Each phase of a 48 V traction motor needs a connection point where the motor's lead meets the vehicle's cable. It carries 52 A, and 104 A for short bursts. It screws into an M6 thread that goes right through a 17 mm thick phenolic block, and the block sits on the aluminium housing. Its neighbours stand 19 mm away. Midway between them, steel M4 screws hold the block to the housing; their 7 mm heads lie 2 mm below the block's top, in 7.5 mm counterbores. Two copper lugs, each 1.5 mm thick and 12 mm wide with an M6 hole, go on top with two nuts 5.2 mm high. A fitter must be able to tighten the nuts without turning the part in the block. The three phases make 1,200 a year.

Brass C360 conducts, doesn't rust and cuts freely, and hexagon bar brings the spanner flats with it. So the stud is turned from 11 mm hexagon.

A 3 mm high hexagon collar stays in the middle. It seats on the block, takes a thin spanner while the nuts are tightened, and gives the lower lug a flat face. The lug overhangs the flats by 0.5 mm a side, so the spanner must be less than 3 mm thick; a common 11 mm one, about 5 mm thick, doesn't fit under the lug. Across its corners it measures 12.7 mm, which leaves 6.3 mm of air to the next one. The block screws are nearer: a corner can reach the edge of a head, with 2 mm of air below it, which is still enough for 48 V.

Below the collar the stud goes 14 mm into the block and stops 3 mm above the housing, for insulation. Above it stand 19 mm. Two lugs and two nuts take 13.4 mm, so washers fit too.

Both M6 threads end in a 4.7 mm undercut at the collar, so that lug and block seat flat. Its 17.3 mm² would carry 3 A/mm² at 52 A and 6 at the peak.

The model, in CadQuery:

```python
"""Terminal stud."""

import math
import cadquery as cq

STUD_AF = 11
STUD_COLLAR = 3
STUD_DOWN = 14
STUD_UP = 22
STUD_D = 6
NECK_D = 4.7
NECK_DOWN = 2
NECK_UP = 1.5
EDGE = 0.5
NECK_EDGE = 0.45 * (STUD_D - NECK_D) / 2

corner_d = STUD_AF / math.cos(math.radians(30))
rim = corner_d / 2 - EDGE

# hexagonal collar, its corners chamfered by a double cone
collar_cone = (
    cq.Workplane("XZ")
    .polyline([
        (0, 0),
        (rim, 0),
        (rim + STUD_COLLAR / 2, STUD_COLLAR / 2),
        (rim, STUD_COLLAR),
        (0, STUD_COLLAR),
    ])
    .close()
    .revolve(360, (0, 0, 0), (0, 1, 0))
)
collar = cq.Workplane("XY").polygon(6, corner_d).extrude(STUD_COLLAR).intersect(collar_cone)

neck = (
    cq.Workplane("XY", origin=(0, 0, -NECK_DOWN))
    .circle(NECK_D / 2)
    .extrude(NECK_DOWN + STUD_COLLAR + NECK_UP)
)

lower = (
    cq.Workplane("XY", origin=(0, 0, -STUD_DOWN))
    .circle(STUD_D / 2)
    .extrude(STUD_DOWN - NECK_DOWN)
    .faces("<Z").edges().chamfer(EDGE)
    .faces(">Z").edges().chamfer(NECK_EDGE)
)

upper = (
    cq.Workplane("XY", origin=(0, 0, STUD_COLLAR + NECK_UP))
    .circle(STUD_D / 2)
    .extrude(STUD_UP - STUD_COLLAR - NECK_UP)
    .faces(">Z").edges().chamfer(EDGE)
    .faces("<Z").edges().chamfer(NECK_EDGE)
)

stud = collar.union(neck).union(lower).union(upper)

result = stud
```
